- The base of a floor-standing machine is a steel plate, 1,115 × 800 × 5 mm, with corners of 40 mm radius. Its edge needs stiffening between the feet, and its underside needs closing to view.
- Datum: the plate's underside. The rim follows the plate's outline, flush outside.
- Inside it stand two 40 mm square beams, 786 mm long, across the plate, and four 50 mm bosses whose centres are 340 mm from the long centre line.
- The bosses end 45 mm below the datum; the rim must not hang lower, because lock nuts are turned there.
- Painted, in an oily shop.
- The yearly need is 200 complete outlines.

A 5 mm plate is weak at its edge. The same thickness set upright and 45 mm deep is (45 / 5)² = 81 times as stiff as a flat strip of equal section, and it uses all the depth that the bosses allow.

The rim is S235 flat bar, 45 × 5 mm, which welds readily to the plate. It is bent the easy way, across its 5 mm thickness, with 35 mm inside radius, so that the outside follows the 40 mm corners.

The outline is made as two equal U-shaped halves. Each needs about 1,873 mm of bar and only two bends, and one setting serves both. The joints fall in the middle of the long straight sides, away from the bends, where the ends are easy to align and weld. The 5 mm wall leaves 2 mm at each end of the cross beams, so small errors in bending don't stop them going in.

CAD program (build123d, mm):

```python
"""Base rim, one of its two equal halves.

z = 0 is the rim's lower edge; the plate's underside, the datum, is at z = 45. x = 0 and y = 0 are the plate's centre lines.
"""

from build123d import *

CAB_X0 = -570
CAB_Y = 400
CORNER_R = 40
SHELF_X = 545
BASE_Z0, BASE_Z, BASE_T = 140, 190, 5
RIM_H = BASE_Z - BASE_T - BASE_Z0

length = SHELF_X - CAB_X0
with BuildPart() as part:
    with BuildSketch():
        RectangleRounded(length, 2 * CAB_Y, CORNER_R)
        RectangleRounded(length - 2 * BASE_T, 2 * CAB_Y - 2 * BASE_T, CORNER_R - BASE_T, mode=Mode.SUBTRACT)
        Rectangle(length, 2 * CAB_Y, align=(Align.MAX, Align.CENTER), mode=Mode.SUBTRACT)
    extrude(amount=RIM_H)

result = part.part
```
